The leg joins a rover wheel's drive, inside the hub, to the steering above. Heights count from the wheel's axis, distances outward from its middle plane.

- Drive housing: its face is at 54 mm, 98 mm across, with an 80 mm bore, an O-ring in a recess at the bore's mouth (83.6 mm across, 1.2 mm deep), five M4 threads on a 90 mm circle at 60° steps, and a 3 mm dowel in the top place.
- Wheel: 299 mm across, its edge at 60 mm; the hub's mouth is 130 mm wide. Stones need 12 mm between wheel and leg.
- Steering head: an end face at 74 mm, 88 mm wide, from 170 to 207 mm high, with M6 threads 30 mm either side of centre at heights 178 and 198.
- The drive's 3 mm lead leaves the housing 22 mm below the axis and must reach an M12 socket, plugged from above, safe from sand and rocks.

The ground, 150 mm below the axis, pushes with 468 N fore and aft or 250 N sideways. Twelve a year.

The leg is milled from 7075-T6 plate on both sides, and its shank is 20 mm thick. Its inner face lies at 72 mm, which leaves the 12 mm for stones. A boss, 102 mm across and 18 mm deep, reaches into the hub's mouth to the drive. A spigot on it enters the housing's bore.

The lead runs in a channel cut 15 mm deep into the outer face, so a 5 mm web remains, or 3 mm where the head's rebate lies behind it. The channel is 60 mm wide and narrows to 20 mm between the head's screws. A 1 mm step round it seats a gasket, and eight M3 threads take a cover. The M12 hole enters from the top edge.

Sideways load is the hard one for a plate: 250 N x 312 mm = 78 N m at the channel's upper end. The section there, taken as 88 mm wide, has a modulus of about 2,400 mm³, which gives 33 MPa.

At the top a 2 mm rebate sets the head's height, and its shoulder takes the wheel's upward load. It is open fore and aft, so there the four M6 screws must hold by friction: 468 N x 338 mm = 158 N m, with the push itself, asks up to 1.3 kN of each, counted without the shoulder. At a friction of 0.15 that takes 8.6 kN of preload; screws of class 8.8, tightened to 10 N m, give about 10 kN. Every screw head is sunk below the cover.

CAD program (CadQuery, mm):

```python
"""Leg. The origin is on the wheel's axis, y is up, and z runs outward from the inner face, 72 mm from the wheel's middle plane."""

import math
from itertools import product as pairs
import cadquery as cq


def sin(a): return math.sin(math.radians(a))


def cos(a): return math.cos(math.radians(a))


def polar(r, a): return r * cos(a), r * sin(a)


def circle_of(pcd, angles): return [polar(pcd / 2, a) for a in angles]


PITCH = {2: 0.4, 3: 0.5, 4: 0.7, 5: 0.8, 6: 1.0, 8: 1.25, 10: 1.5}
CLEAR = {2: 2.4, 3: 3.4, 4: 4.5, 5: 5.5, 6: 6.6, 8: 9.0}
LEAD = 0.5
PIN_PLAY = 0.1
ACT_L = 104
CAVITY_D = 80
PILOT_H = 3
SPIGOT_D = CAVITY_D - 0.1
MOUNT_PCD = 90
MOUNT_PIN_DEPTH = 6
MOUNT_PIN = 3
BOLT_ANGLES = range(60, 360, 60)  # five screws; the dowel takes the sixth place
HUB_FLOOR_Z = -50
LEG_Y, LEG_T, LEG_WEB, LEG_R, LEG_HALF, LEG_TOP, LEG_BORE, BOSS_BORE = 72, 20, 5, 51, 44, 207, 56, 72
BOSS_H = LEG_Y - HUB_FLOOR_Z - ACT_L
HEAD_Z = 170
REBATE = 2
HEAD_BOLTS = list(pairs((-30, 30), (HEAD_Z + 8, HEAD_Z + 28)))
HEAD_SINK = 8
DRIVE_SINK = 5
COVER_HOLES = list(pairs((-39, 39), (62, 154)))
GUARD_HOLES = circle_of(87, (0, 180, 240, 300))
CHANNEL = [(-30, -30, 28), (30, -30, 28), (30, HEAD_Z - 8, 8), (10, HEAD_Z - 8, 6), (10, LEG_TOP - 10, 4), (-10, LEG_TOP - 10, 4),
           (-10, HEAD_Z - 8, 6), (-30, HEAD_Z - 8, 8)]
GASKET_W = 3
GASKET_SEAT = 1
SOCKET_D, SOCKET_Z = 12, 11.5  # M12 x 1 circular connector, IEC 61076-2-101


def outline(corners, z):
    """The closed line at height z through square corners (x, y, radius)."""
    spots = [cq.Vector(x, y) for x, y, _ in corners]
    path = cq.Workplane("XY", origin=(0, 0, z))
    for k, (_, _, r) in enumerate(corners):
        spot = spots[k]
        back = (spots[k - 1] - spot).normalized()
        on = (spots[(k + 1) % len(spots)] - spot).normalized()
        start, end = spot + back * r, spot + on * r
        middle = spot + (back + on) * (r * (1 - math.sqrt(0.5)))
        path = path.lineTo(start.x, start.y) if k else path.moveTo(start.x, start.y)
        path = path.threePointArc((middle.x, middle.y), (end.x, end.y))
    return path.close()


def leg_outline():
    """The leg above the hub: its sides leave the hub circle at a tangent and end in two round corners."""
    r = 8
    x, y = LEG_HALF - r, LEG_TOP - r
    lean = math.degrees(math.atan2(y, x) - math.acos((LEG_R - r) / math.hypot(x, y)))
    hub_x, hub_y = polar(LEG_R, lean)
    dx, dy = polar(r, lean)
    return (
        cq.Workplane("XY")
        .moveTo(hub_x, hub_y)
        .lineTo(x + dx, y + dy)
        .tangentArcPoint((x, LEG_TOP), relative=False)
        .lineTo(-x, LEG_TOP)
        .tangentArcPoint((-x - dx, y + dy), relative=False)
        .lineTo(-hub_x, hub_y)
        .close()
    )


DRIVE_BOLTS = circle_of(MOUNT_PCD, [90 + a for a in BOLT_ANGLES])

hub = cq.Workplane("XY", origin=(0, 0, -BOSS_H)).circle(LEG_R).extrude(BOSS_H + LEG_T)
# Enters the actuator housing below the boss, and carries its O-ring.
spigot = (
    cq.Workplane("XY", origin=(0, 0, -BOSS_H))
    .circle(SPIGOT_D / 2)
    .extrude(-PILOT_H)
    .faces("<Z")
    .chamfer(LEAD)
)
channel = outline(CHANNEL, LEG_T).extrude(LEG_WEB - LEG_T)
gasket_seat = outline(CHANNEL, LEG_T).offset2D(GASKET_W).extrude(-GASKET_SEAT)
rebate = cq.Workplane("XY", origin=(0, HEAD_Z, 0)).box(
    2 * LEG_R, LEG_TOP - HEAD_Z, REBATE, centered=(True, False, False)
)
bore = cq.Workplane("XY").circle(LEG_BORE / 2).extrude(LEG_T)
boss_bore = cq.Workplane("XY").circle(BOSS_BORE / 2).extrude(-BOSS_H - PILOT_H)
dowel = (
    cq.Workplane("XY", origin=(0, MOUNT_PCD / 2, -BOSS_H))
    .circle((MOUNT_PIN + PIN_PLAY) / 2)
    .extrude(MOUNT_PIN_DEPTH)
)
socket = cq.Workplane("XZ", origin=(0, LEG_TOP, SOCKET_Z)).circle(SOCKET_D / 2).extrude(15)

leg = (
    hub
    .union(leg_outline().extrude(LEG_T))
    .union(spigot)
    .cut(channel)
    .cut(gasket_seat)
    .cut(rebate)
    .cut(bore)
    .cut(boss_bore)
    .cut(dowel)
    .copyWorkplane(cq.Workplane("XY", origin=(0, 0, LEG_T)))
    .pushPoints(DRIVE_BOLTS)
    .cboreHole(CLEAR[4], 8, DRIVE_SINK)
    .pushPoints(HEAD_BOLTS)
    .cboreHole(CLEAR[6], 11, HEAD_SINK)
    .pushPoints(COVER_HOLES + GUARD_HOLES)
    .cboreHole(3 - PITCH[3], 3, 6, 6 + 3 * PITCH[3])
    .cut(socket)
)

result = leg
```
